In the wheel drive of a small floor robot, this gear passes torque from the second reduction to the wheel's own gear. Each robot has two, so 120,000 are needed a year. Heights are in mm from the lower thrust face.
- Turns freely on a fixed steel pin of 1.5 mm, between thrust faces 6.3 apart.
- Driven by an acetal pinion: 10 teeth, module 0.5, 20°, profile shift +0.2, centre distance 9.5, height -0.2 to 3.1.
- Drives an acetal gear: 30 teeth, module 0.7, 20°, shift -0.2, centre distance 14, height 2.7 to 6.2. Its teeth pass over the input side.
- Peak torque at that last gear is 0.15 N m; it turns at 127 rpm.
- Greased, closed housing; quiet running.

Centre distances and mating teeth settle the two rings: 28 teeth of module 0.5 on the input, 10 of module 0.7 on the output. The peak puts 0.15/0.0105 = 14 N on an output tooth. Over the 3.5 mm of shared face that is about 23 MPa at the root, which nylon bears. PA6 also runs well against both acetal neighbours.

The input ring is 2.3 mm wide. In the middle of its end play the gear stands 0.1 mm off the lower thrust face, and this ring is then 0.3 mm below the large gear that passes over it. The output ring is 3.8 mm long and there covers that gear's whole face. Together they make 6.1 mm, which leaves 0.2 mm of end play: a shift of 0.1 mm up takes 0.1 mm from the gap, and one down takes 0.1 mm from the shared face.

Fully rounded tooth roots ease the stress in the small pinion. The bore is 1.6 mm, with a lead-in at each end for the pin. Both rings are injection moulded as one piece from the same mould half, which keeps them concentric.

The model, in CadQuery:

```python
"""Third gear. Its pinion drives the wheel's gear, with 14 N on a tooth at the drive's peak."""

from math import acos, cos, pi, radians, sin, tan
import cadquery as cq

LEAD_IN = 0.3
MODULE, LAST_MODULE, SHIFT, BACKLASH = 0.5, 0.7, 0.2, 0.1
PINION_TEETH = 10
IDLER_TEETH = 28
GEAR_FACE = 2.3
LAST_FACE = 3.5
END_PLAY = 0.3
GEAR_PIN = 1.5


def gear_outline(teeth, module=MODULE, z=0):
    """Involute teeth at 20 degrees, with fully rounded roots. A pinion has a tooth on +x, a wheel a gap."""
    shift, first = (SHIFT, 0) if teeth == PINION_TEETH else (-SHIFT, 0.5)
    pitch, pressure = module * teeth / 2, radians(20)
    base, tip, root = pitch * cos(pressure), pitch + module * (1 + shift), pitch - module * (1.25 - shift)

    def involute(r):
        return tan(acos(base / r)) - acos(base / r)

    def half(r):
        return (module * (pi / 2 + 2 * shift * tan(pressure)) - BACKLASH / 2) / (2 * pitch) + involute(pitch) - involute(r)

    def on(k, r, a):
        angle = 2 * pi * (k + first) / teeth + a
        return r * cos(angle), r * sin(angle)

    def at(k, r, s):
        return on(k, r, s * half(r))

    middle = (base + tip) / 2
    sketch = cq.Workplane("XY", origin=(0, 0, z)).moveTo(*at(0, base, -1))
    for k in range(teeth):
        sketch = (
            sketch.threePointArc(at(k, middle, -1), at(k, tip, -1))
            .lineTo(*at(k, tip, 1))
            .threePointArc(at(k, middle, 1), at(k, base, 1))
            .threePointArc(on(k, root, pi / teeth), at((k + 1) % teeth, base, -1))
        )
    return sketch.close()


module = LAST_MODULE
face = LAST_FACE + END_PLAY
bore = GEAR_PIN + 0.1

# Each half of the bore has a lead-in at its mouth
wheel = (
    gear_outline(IDLER_TEETH)
    .extrude(GEAR_FACE)
    .faces("<Z")
    .workplane(origin=(0, 0, 0))
    .cskHole(bore, bore + 2 * LEAD_IN, 90)
)
pinion = (
    gear_outline(PINION_TEETH, module, GEAR_FACE)
    .extrude(face)
    .faces(">Z")
    .workplane(origin=(0, 0, 0))
    .cskHole(bore, bore + 2 * LEAD_IN, 90)
)

result = wheel.union(pinion, clean=False)
```
